This is the upper front of a rental kiosk's door, 1,050 mm wide, with its top at 1,900 mm and 100 mm corner radii; the panel below ends at 1,056 mm, and a stiff flat frame backs it, bolted to eight M4 studs that are glued to the panel's back. In mm from the centreline and the floor, it leaves open a screen of 394 × 699 at 0/1448, a poster of 169 × 524 at 358/1436, a card reader's front plate of 162 × 77 at −368/1437, a code reader of 109 × 84 at −368/1175, a receipt mouth of 70 × 6 at −368/1348 under a 115 × 63 bezel, two 47.4 mm speaker grilles at 326 and 390/1761, and M5 screws at 288 and 428/1130. A pane of 160 × 290 behind it at −378/1635 should let people glimpse the beans, in a way that says coffee; hands, bags and cleaners wear the face, and 200 are needed a year, besides spares.

Since the frame gives the stiffness, this is only a skin: 1.5 mm DC01 steel, laser-cut flat and powder coated silver. It has no bends, so a scratched panel is cheap to replace.

The lower edge stops about 1.5 mm short of its neighbour. Openings for screen, poster and readers are 1 mm larger than the units, which leaves 0.5 mm all round. The receipt mouth gets a plain 80 × 12 mm slot, as the bezel hides its edge. The narrowest strip along the panel's edge is the 40 mm below the screen.

For the view of the beans I cut three bean shapes, 90 × 64 mm, each turned differently. A 4 mm web across each one draws the crease and parts it into two openings. All of them lie within the pane, so no finger gets through.

The front edges are broken by 0.3 mm, for hands and so that the coating covers them.

The part in build123d (millimetres):

```python
"""Upper panel."""

from math import cos, radians, sin
from build123d import *

BOTH = (-1, 1)
CLEAR = {3: 3.4, 4: 4.5, 5: 5.5, 6: 6.6, 8: 9}  # ISO 273 clearance holes
SKIN = 1.5
EDGE_BREAK = 0.3  # on the casing's cut edges that a hand meets, before coating
WIDTH = 1050
SOLE = 85
TOP = 1900
CORNER = 100
MIDDLE = (SOLE + TOP) / 2
SEAMS, SEAM_GAP = (667, 1057), 1.5
SCREEN, SCREEN_AT, SCREEN_R = (395, 700), (0, 1448), 14
RIGHT_X, POSTER, POSTER_Z, POSTER_R = 358, (170, 525), 1436, 12
SPEAKER_D, SPEAKER_Z, SPEAKERS = 48, 1761, 64
DOTS = [(RIGHT_X + s * 70, 1130) for s in BOTH]
LEFT_X, LABEL, LABEL_Z = -368, (163, 78), 1437
BEZEL_Z = 1348
PAPER_SLOT = (70, 4)
READER, READER_Z = (110, 85), 1175
BEAN, BEAN_WEB, BEANS = (90, 64), 4, [(-398, 1710, 108), (-354, 1640, 62), (-390, 1560, 128)]


def wall(y):
    """The plane at y, with x to the right and z up; its normal points to the front."""
    return Plane.XZ.offset(-y)


def polar(r, angle, at=(0, 0)):
    return at[0] + r * cos(radians(angle)), at[1] + r * sin(radians(angle))


def pair(half, at=(0, 0), angle=0):
    return [polar(s * half, angle, at) for s in BOTH]


def pierce(points, d):
    """Round holes in the sketch at hand."""
    with Locations(*points):
        Circle(d / 2, mode=Mode.SUBTRACT)


def patch(size, at=(0, 0), r=0, mode=Mode.ADD):
    """A rectangle, with round corners if r is given, in the sketch at hand."""
    with Locations(at):
        RectangleRounded(*size, r, mode=mode) if r else Rectangle(*size, mode=mode)


def span(x0, x1, y0, y1, r=0, mode=Mode.ADD):
    patch((x1 - x0, y1 - y0), ((x0 + x1) / 2, (y0 + y1) / 2), r, mode)


def window(size, at=(0, 0), r=0):
    patch(size, at, r, Mode.SUBTRACT)


def break_edges(face):
    """Breaks the cut edges of this face of the sheet at hand, all but those of the small round holes, which screw heads cover."""
    chamfer([edge for edge in face.edges() if not edge.is_closed or edge.radius > 10], EDGE_BREAK)


def panel_outline(k):
    """The front's outline between two seams: 0 lower, 1 middle, 2 upper."""
    edges = (SOLE - SEAM_GAP, *SEAMS, TOP + SEAM_GAP)
    with BuildSketch() as outline:
        patch((WIDTH, TOP - SOLE), (0, MIDDLE), CORNER)
        span(-WIDTH, WIDTH, edges[k] + SEAM_GAP / 2, edges[k + 1] - SEAM_GAP / 2, mode=Mode.INTERSECT)
    return outline.sketch


def bean():
    """Two half beans, with the crease left as a web."""
    length, width = BEAN
    with BuildSketch() as shape:
        with Locations((0, -width / 2)):
            Circle(width)
        with Locations((0, width / 2)):
            Circle(width, mode=Mode.INTERSECT)
        fillet(shape.vertices().filter_by_position(Axis.Y, -1, 1), 0.43 * width)
        SlotArc(Edge.make_three_point_arc((-0.6 * length, -3), (0, 3), (0.6 * length, -3)), BEAN_WEB, mode=Mode.SUBTRACT)
        fillet(shape.vertices().filter_by_position(Axis.Y, -2 * BEAN_WEB, 2 * BEAN_WEB), 1)
    return shape.sketch


with BuildPart() as part:
    with BuildSketch(wall(0)):
        add(panel_outline(2))
        window(SCREEN, SCREEN_AT, SCREEN_R)
        window(POSTER, (RIGHT_X, POSTER_Z), POSTER_R)
        window(LABEL, (LEFT_X, LABEL_Z), 3)
        window(READER, (LEFT_X, READER_Z), 6)
        window((PAPER_SLOT[0] + 10, 12), (LEFT_X, BEZEL_Z), 2)
        pierce(pair(SPEAKERS / 2, (RIGHT_X, SPEAKER_Z)), SPEAKER_D)
        pierce(DOTS, CLEAR[5])
        with Locations(*[Location((x, z), angle) for x, z, angle in BEANS]):
            add(bean(), mode=Mode.SUBTRACT)
    extrude(amount=-SKIN)
    break_edges(part.faces().sort_by(Axis.Y)[0])

result = part.part
```
